Between a robot's tool flange and its torch's collision mount we need an adapter that centres both and always goes back in the same position.

Datum: the flange's face and axis; angles from y, with z at 90°. The flange follows ISO 9409-1-40-4-M6: a Ø25 recess 6 deep, four M6 threads on Ø40 at 45°, and a Ø6 pin on Ø40 at 90°, standing 6 out. The mount is an octagon, 76 across flats, with a Ø20 spigot 3 long. Its four M4 × 55 screws come from the front, on Ø58 every 90° from 0°, and reach 7 past the mount's rear face.

A Ø6 gauge pin, pushed in from above at y = 13, sets the last axis to zero; its centre is 9 in front of the flange. The tool weighs 6 kg at most, and the axis gives 33 N m at peak. Keep it short and light. 200 a year.

Nearly everything here is round and concentric, so it is turned from 6061-T6 bar, then drilled, tapped and reamed. Aluminium saves payload, and the loads are small: 33 N m on four M6 at 20 mm radius is about 410 N each.

The disc is 15 thick. That is what it takes to sink the M6 heads 6.5 deep, leave 8.5 under them, and give the mount's screws 8.4 mm of thread. It widens from Ø64 at the flange to the mount's 76. At the end of the M4 threads 3.6 mm of wall remain.

A Ø24.96 spigot, 4 long, centres it in the flange, and a Ø20 recess takes the mount. The spigot is the reference for the pin hole, which is held within 0.02 mm of it, because both must enter together. The pin hole goes right through, so it can be reamed in one pass. The gauge hole is 8 deep, in the upper edge.

The part in CadQuery (millimetres):

```python
"""Adapter disc. x runs forward along the axis from the wrist's centre; the flange's face is at x = 100."""

import cadquery as cq

PITCH = {3: 0.5, 4: 0.7, 5: 0.8, 6: 1, 8: 1.25, 10: 1.5, 12: 1.75, 16: 2}  # ISO 261 coarse
CLEARANCE = {3: 3.4, 4: 4.5, 5: 5.5, 6: 6.6, 8: 9, 10: 11, 16: 17.5}  # ISO 273 medium
COUNTERBORE = {3: 6, 4: 7.5, 5: 9.5, 6: 11, 8: 14, 10: 17.5}
FIT = 0.04  # taken off a pilot or shaft
LEAD_IN = 0.5
MASTER_D, MASTER_DEPTH = 6, 8  # each axis has a reamed hole on both of its links; at zero a gauge pin or bridge enters both

FLANGE_X = 100
FLANGE_DOWEL_D, FLANGE_DOWEL_AT = 6, [(0, 20)]
MOUNT_X = 115
MOUNT_W = 76
PILOT_R, PILOT_X = (25 - FIT) / 2, 96
RECESS_R, RECESS_X = 20 / 2, 111
ADAPTER_SCREW_D, ADAPTER_SCREW_SEAT = 6, 108.5  # where the heads bear
ADAPTER_MASTER = (109, 13, 33)
MOUNT_SCREW_D, MOUNT_SCREW_LENGTH, MOUNT_SCREW_SEAT = 4, 55, 163

thread_depth = MOUNT_X - MOUNT_SCREW_SEAT + MOUNT_SCREW_LENGTH + 2 * PITCH[MOUNT_SCREW_D]
drill_depth = thread_depth + 2 * PITCH[MOUNT_SCREW_D]

disc = (
    cq.Workplane("XY")
    .polyline(
        [
            (PILOT_X, 0),
            (PILOT_X, PILOT_R - LEAD_IN),
            (PILOT_X + LEAD_IN, PILOT_R),
            (FLANGE_X, PILOT_R),
            (FLANGE_X, 64 / 2),
            (MOUNT_X, MOUNT_W / 2),
            (MOUNT_X, RECESS_R + LEAD_IN),
            (MOUNT_X - LEAD_IN, RECESS_R),
            (RECESS_X, RECESS_R),
            (RECESS_X, 0),
        ]
    )
    .close()
    .revolve(360, (0, 0, 0), (1, 0, 0))
)

disc = (
    disc.copyWorkplane(cq.Workplane("YZ", origin=(MOUNT_X, 0, 0)))
    .polarArray(40 / 2, 45, 360, 4)
    .cboreHole(CLEARANCE[ADAPTER_SCREW_D], COUNTERBORE[ADAPTER_SCREW_D], MOUNT_X - ADAPTER_SCREW_SEAT)
    .polarArray(58 / 2, 0, 360, 4)
    .hole(MOUNT_SCREW_D, thread_depth)
    .polarArray(58 / 2, 0, 360, 4)
    .hole(MOUNT_SCREW_D - PITCH[MOUNT_SCREW_D], drill_depth)
    .pushPoints(FLANGE_DOWEL_AT)
    .hole(FLANGE_DOWEL_D)
)

master_hole = (
    cq.Workplane("XY", origin=ADAPTER_MASTER)
    .workplane(offset=3)
    .circle(MASTER_D / 2)
    .extrude(-(MASTER_DEPTH + 3))
)

result = disc.cut(master_hole)
```
